A robot's wrist case tilts in a fork. A gear carries one side; this part carries the other, and a small drive shaft runs through it.

Datum: distances outward from the wrist's centre along the tilt axis, mm.

- Wrist case: bore 23 H7, side face at 28.
- Fork: bore 52, outer face at 40; the part goes in from outside.
- Fork bearing 40 × 52 × 7, from 31.5 to 38.5, pressed on this part.
- Shaft bearings, 13 outside and 5 wide, at 21 to 26 and 35 to 40; seal 10 × 2 outside them.
- Pulley from 45.5.
- Six M4 tie bolts on a 32 circle, at 45° steps; the two places nearest the tool stay empty, as a gear bore crosses there.
- Radial load up to about 550 N.
- 1,000 a year.

Every fit here is round and on one axis, so the part is turned from 6061-T6 bar; only the bolt holes are drilled afterwards.

A 22.97 mm spigot centres it in the wrist case, and its shoulder at 28 mm bears on the case's side. The bearing seat is 40.015 mm for a light press. A 43 mm collar at 38.5 mm stops the bearing and still passes the 52 mm fork bore.

One 13.02 mm bore runs from 21 to 40 mm and takes both shaft bearings, so they share an axis. An 18 mm hub beyond it holds the seal and ends at 43 mm, 2.5 mm short of the pulley.

The six 4.5 mm bolt holes run between the shaft bore and the bearing seat, leaving 1.75 mm of wall under the seat. That is the thinnest place, so the press fit is kept light.

CAD program (build123d, mm):

```python
"""Trunnion."""

import math
from collections import namedtuple
from build123d import *

SLIP = 0.03
LEAD_IN = 0.5
PRESS = 0.015
BEARING_PLAY = 0.02
PITCH = {2: 0.4, 2.5: 0.45, 3: 0.5, 4: 0.7, 5: 0.8, 6: 1, 8: 1.25, 10: 1.5, 12: 1.75}
CLEARANCE = {2: 2.4, 2.5: 2.9, 3: 3.4, 4: 4.5, 5: 5.5, 6: 6.6, 8: 9, 10: 11, 12: 12.3}
FORK_OUT = 40
Cup = namedtuple("Cup", "size flange_d pcd body_d out_d out_pcd out_screw out_count flex_r pilot_d length flange_at")
CUP_17 = Cup(17, 62, 56, 48, 40, 32, 4, 8, 21, 46, 26.5, 0)
WRIST_SEAL = (10, 2)
SMALL_BEARING, FORK_BEARING = (6, 8.2, 13, 5), (40, 44, 52, 7)  # 686-2RS/C3 and 6808-2RS/C3: bore, split, outside, width
FORK_BEARING_AT = 31.5
TRUNNION_HUB = (18, 3)
WRIST_HALF = 28
WRIST_BORE = 23
SNOUT_BEARING_AT = 21
Cut = namedtuple("Cut", "note kind plane size depth spots above cored", defaults=(0, ((0, 0),), 0, 0))
Cut.__doc__ = """A machined feature, from above its plane to depth below it. size: a diameter or (length, width, corner); cored: the opening before the cut."""


def facing_z(z, x=0, y=0, way=1):
    return Plane((x, y, z), (1, 0, 0), (0, 0, way))


def polar(radius, angle):
    return radius * math.cos(math.radians(angle)), radius * math.sin(math.radians(angle))


def ring(pcd, count, start=None):
    return [polar(pcd / 2, (180 / count if start is None else start) + 360 * k / count) for k in range(count)]


def turned(profile, plane=Plane.XY, mode=Mode.ADD):
    """Revolves (radius, height) points about the plane's normal; a third number rounds that corner."""
    with BuildSketch(Plane(plane.location * Plane.XZ.location)) as section:
        with BuildLine():
            Polyline([point[:2] for point in profile], close=True)
        make_face()
        for r, z, radius in (point for point in profile if len(point) == 3):
            fillet(section.vertices().sort_by_distance((r, z, 0))[0], radius)
    revolve(section.sketch, Axis(plane.origin, plane.z_dir), mode=mode)


def broken(*profile):
    """A turned profile in which a third number chamfers that corner."""
    points = []
    for before, (r, z, *size), after in zip(profile[-1:] + profile, profile, profile[1:] + profile):
        shares = [(size[0] / math.dist((r, z), other[:2]), other) for other in (before, after)] if size else [(0, before)]
        points += [(r + (other[0] - r) * share, z + (other[1] - z) * share) for share, other in shares]
    return points


def prism(size, start, end, spots=((0, 0),), plane=Plane.XY, mode=Mode.ADD):
    """Extrudes a circle of that diameter, or a rectangle (length, width, corner), at each spot."""
    with BuildSketch(plane.offset(start)) as outline:
        with Locations(*spots):
            if not isinstance(size, tuple):
                Circle(size / 2)
            elif size[2:] == (size[1] / 2,):
                SlotOverall(*size[:2])
            elif len(size) == 3:
                RectangleRounded(*size)
            else:
                Rectangle(*size)
    extrude(outline.sketch, end - start, dir=plane.z_dir, mode=mode)


def cutter(cut):
    """The metal that one machined feature takes away."""
    with BuildPart() as taken:
        if cut.kind == "track":
            width, radius, start, sweep = cut.size
            with BuildSketch(cut.plane):
                if sweep < 360:
                    SlotArc(Edge.make_circle(radius, start_angle=start, end_angle=start + sweep), width)
                else:
                    Circle(radius + width / 2)
                    Circle(radius - width / 2, mode=Mode.SUBTRACT)
            extrude(amount=-cut.depth, dir=cut.plane.z_dir)
        elif cut.kind in ("bore", "rough bore", "chamfer"):
            r = cut.size / 2
            turned([(0, 0), (r + LEAD_IN, 0), (r, -LEAD_IN), (r, -cut.depth), (0, -cut.depth)], cut.plane)
        else:
            prism(cut.size, cut.above, -cut.depth, cut.spots, cut.plane)
        if cut.kind in ("tap", "ream"):
            d, depth = pilot_hole(cut)
            prism(d, -cut.depth, -depth, cut.spots, cut.plane)
    return taken.part


def machine(cuts):
    if cuts:
        add([cutter(cut) for cut in cuts], mode=Mode.SUBTRACT)


def pilot_hole(cut):
    """Diameter and depth of the hole that is drilled for a tap or a reamer."""
    return (cut.size - PITCH[cut.size], cut.depth + 3 * PITCH[cut.size]) if cut.kind == "tap" else (round(cut.size - (0.2 if cut.size <= 13 else 0.5), 1), cut.depth + 1)


TIE_BOLTS = ring(CUP_17.out_pcd, CUP_17.out_count)[1:-1]
BEARING_R = (SMALL_BEARING[2] + BEARING_PLAY) / 2
WRIST_SEAL_R = WRIST_SEAL[0] / 2
TRUNNION_R = (FORK_BEARING[0] + PRESS) / 2
TRUNNION_END = FORK_OUT + TRUNNION_HUB[1]
TRUNNION_PROFILE = broken((BEARING_R, SNOUT_BEARING_AT, 0.3), ((WRIST_BORE - SLIP) / 2, SNOUT_BEARING_AT, LEAD_IN), ((WRIST_BORE - SLIP) / 2, WRIST_HALF),
                          (TRUNNION_R, WRIST_HALF, LEAD_IN), (TRUNNION_R, FORK_BEARING_AT + FORK_BEARING[3]),
                          (FORK_BEARING[1] / 2 - 0.5, FORK_BEARING_AT + FORK_BEARING[3]), (FORK_BEARING[1] / 2 - 0.5, FORK_OUT, 0.3),
                          (TRUNNION_HUB[0] / 2, FORK_OUT), (TRUNNION_HUB[0] / 2, TRUNNION_END, 0.3), (WRIST_SEAL_R, TRUNNION_END, 0.3),
                          (WRIST_SEAL_R, FORK_OUT), (BEARING_R, FORK_OUT))
TRUNNION_CUTS = [Cut("tie bolts", "drill", facing_z(FORK_OUT), CLEARANCE[4], FORK_OUT - WRIST_HALF, TIE_BOLTS)]
profile = TRUNNION_PROFILE
cuts = TRUNNION_CUTS

with BuildPart() as piece:
    turned(profile)
    machine(cuts)

result = piece.part
```
